A track roller has to sit exactly midway between two crank plates, and this part keeps it there, one on each side.

The plates' inner faces are 29.4 mm apart. The roller's hub is 15 mm wide and 20 mm across; its outer ring starts just beyond that diameter and must turn freely. A 10 mm axle runs through everything, and its M10 nut clamps plates, spacers and hub into one stack. The plate's end is 22 mm wide.

Four go into each gripper, 480 a year. Expect oil and fine chips.

Two equal spacers share what the hub leaves free: (29.4 − 15) / 2 = 7.2 mm each. That length centres the roller, so the faces must be flat and square. I turn and part them off from free-cutting 11SMnPb30 bar.

The bore is 10.2 mm and slips over the axle. The outside is 16 mm, which leaves a 2.9 mm wall for the nut's clamping force. It also stays 2 mm inside the hub's edge all round, away from the turning ring, and lies fully on the 22 mm plate end. Edges are broken by 0.3 mm so that no burr holds the stack apart.

The model, in build123d:

```python
"""Roller spacer."""

from build123d import *

RING_EDGE = 0.3
FINGER_W = 25
WASHER_T = 2
END_PLAY = 0.2
ROLLER_W = 15
ROLLER_SPACER = (10.2, 16)


def span(width):
    """The distance between the two plates that straddle a carrier of this width."""
    return width + 2 * (WASHER_T + END_PLAY)


def half_section(corners):
    """Half of a turned section on the XZ plane, from corners (radius, z) or (radius, z, chamfer)."""
    points = []
    for before, corner, after in zip(corners[-1:] + corners, corners, corners[1:] + corners[:1]):
        here = Vector(*corner[:2])
        points += [here + (Vector(*other[:2]) - here).normalized() * corner[2] for other in (before, after)] if len(corner) > 2 else [here]
    with BuildSketch(Plane.XZ) as sketch:
        with BuildLine():
            Polyline(*points, close=True)
        make_face()
    return sketch.sketch


def make_ring(bore, d, t, edge=RING_EDGE):
    with BuildPart() as part:
        revolve(half_section([(r, z, edge) if edge else (r, z) for r, z in ((bore / 2, 0), (d / 2, 0), (d / 2, t), (bore / 2, t))]), Axis.Z)
    return part.part


width = FINGER_W

result = make_ring(*ROLLER_SPACER, (span(width) - ROLLER_W) / 2)
```
